Operators of a spraying drone refill its tank many times a day, in wet gloves. They need a closure for the filler neck that opens in no more than four turns and does not leak when the drone tilts.

Heights are from the neck's rim:
- neck: external thread 115 x 4 mm, 2.2 mm deep, 17.5 mm long, with a 2.2 mm chamfer at the rim; bore 104 mm;
- seal: a foam ring 3 mm thick, 111 mm outside, pressed to 2.1 mm on the rim; it must stay in the closure when that is off;
- breather valve: snaps into a 6 mm hole in a 2.8 mm wall, and stands 1 mm proud;
- battery packs slide out 11 mm above the rim;
- the neck's flange lies 25 mm below the rim.

Crop chemicals and sun. Quantity: 600 a year.

Polypropylene resists the chemicals, and a moulded blank gives the grip and roof. The thread is cut on a lathe afterwards, which spares the mould an unscrewing core. Plain polypropylene turns brittle in the sun, so the grade must be UV-stabilised.

The cap is 122 mm across and 22 mm high. Its 2.8 mm roof fits the breather valve, and with the 2.1 mm seal the top lies 4.9 mm above the rim, or 5.9 with the valve. The packs clear it. The skirt ends 17 mm below the rim, well above the flange.

Fourteen shallow flutes, a little under 1 mm deep, give wet gloves a hold and still leave at least 1.7 mm of wall outside the thread and its relief.

Under the roof a recess of 110.6 mm, 1.2 mm deep, grips the 111 mm foam ring. Below it, 5 mm are relieved for the tool to run out. Then come 10.5 mm of thread and a plain 2.5 mm mouth, which centres the cap before the thread catches. The lowest thread lies 14.6 mm below the rim, and at 4 mm a turn the cap is off in 3.7 turns at most.

Mouth and relief are bored to 115.6 mm, and the thread is cut with the same 0.6 mm of play. At 115 mm, the size of the neck's thread, the cap would have no play and could jam.

The model, in CadQuery:

```python
"""Filler cap."""

import cadquery as cq

FILLER_D = 115
FILLER_DEPTH = 2.2
FILLER_PLAY = 0.6  # across the neck's thread, so that the cap doesn't jam
CAP_D, CAP_H, CAP_ROOF, CAP_FLUTES = 122, 22, 2.8, 14
VENT_D = 6
CAP_CORE_R = FILLER_D / 2 - FILLER_DEPTH
CAP_LEDGE = 1.2


def turned(profile):
    """The solid of a half section (radius, z) about Z."""
    return cq.Workplane("XZ").polyline(profile).close().revolve(360, (0, 0), (0, 1))


def cap_blank():  # the outside, drawn solid: the mould's plain core hollows it; z = 0 under the cap's roof
    skirt, r = CAP_ROOF - CAP_H, CAP_D / 2
    flute = cq.Solid.makeCone(22.7, 23.6, CAP_H)
    flutes = (
        cq.Workplane("XY", origin=(0, 0, skirt))
        .polarArray(r + 24 - 2, 0, 360, CAP_FLUTES)
        .eachpoint(lambda loc: flute.moved(loc))
    )
    vent = cq.Workplane("XY").circle(VENT_D / 2).extrude(CAP_H, both=True)
    return (
        turned([(0, CAP_ROOF), (r - 1.8, CAP_ROOF), (r - 0.7, CAP_ROOF - 1.2), (r, skirt), (0, skirt)])
        .cut(flutes)
        .cut(vent)  # takes the vent valve
    )


skirt, r = CAP_ROOF - CAP_H, (FILLER_D + FILLER_PLAY) / 2
result = cap_blank().cut(
    turned([(0, 0), (CAP_CORE_R, 0), (CAP_CORE_R, -CAP_LEDGE), (r, -CAP_LEDGE), (r, skirt + 0.5), (r + 0.5, skirt), (0, skirt)])
)  # thread 115 x 4, cut with the same play
```
